- A fingertip presses this to work a switch inside a toy's belly; it also shows a charge lamp that sits beside the switch.
- Heights in mm from the floor the toy stands on. The belly is at 4 and faces down.
- Hole in the belly: 8.3 across at its narrowest, in a collar whose inner end is at 6.6.
- Switch above it, on the same centre: key 3.5 across, its face at 7.9, 0.25 of travel, 1.6 N. Its body, 6 x 6, starts at 8.7.
- Goes in from inside, before the circuit board, and must not fall out or press the switch at rest.
- The floor must not press it.
- One per toy, 200,000 a year.

The lamp must show through, so the cap is moulded in translucent ABS. Its face is 8 mm across, 0.15 mm clear of the hole all round, and lies 0.2 mm inside the belly, where a flat floor can't touch it.

A flange 9.8 mm across and 1 mm thick rests on the collar. With the switch above, it traps the cap, so no clip or screw is needed.

A 2 mm pin in the middle reaches height 7.6 mm and leaves 0.3 mm to the key. That gap takes up the scatter of the parts, so the switch is never held down. After the full 0.55 mm of travel the flange is still 0.55 mm below the switch's body. Round the pin the cap is hollow down to a 1.2 mm face, which lets light through.

The model, in build123d:

```python
"""Button cap. Its face lies on z = 0, just inside the belly. The charge lamp beside the switch lights it."""

import math
from build123d import *

DRAFT = 1
RIB = 1.2
BOARD_Z = 12.2
BUTTON_D = 8
CAP_Z = 4.2
COLLAR_TOP = 6.6
BUTTON_FLANGE, BUTTON_GAP = (9.8, 1), 0.3  # free travel, which takes up the scatter of posts, cap and switch
SWITCH_H = 4.3


def post(place, d, wide, narrow, mode=Mode.ADD):
    """A boss or hole with draft; d holds at its narrow end."""
    with BuildSketch(Plane((*place, wide), z_dir=(0, 0, math.copysign(1, narrow - wide)))) as plan:
        Circle(d / 2 + abs(narrow - wide) * math.tan(math.radians(DRAFT)))
    return extrude(plan.sketch, abs(narrow - wide), taper=DRAFT, mode=mode)


def disc(place, d, z0, z1, mode=Mode.ADD):
    with BuildSketch(Plane((*place, z0))) as plan:
        Circle(d / 2)
    return extrude(plan.sketch, z1 - z0, mode=mode)


flange, top = COLLAR_TOP - CAP_Z, BOARD_Z - SWITCH_H - BUTTON_GAP - CAP_Z
with BuildPart() as cap:
    disc((0, 0), BUTTON_D, 0, flange)
    chamfer(cap.edges().group_by(Axis.Z)[0], 0.3)
    disc((0, 0), BUTTON_FLANGE[0], flange, flange + BUTTON_FLANGE[1])
    post((0, 0), BUTTON_D - 2 * RIB, flange + BUTTON_FLANGE[1], RIB, Mode.SUBTRACT)
    post((0, 0), 2, RIB, top)

result = cap.part
```
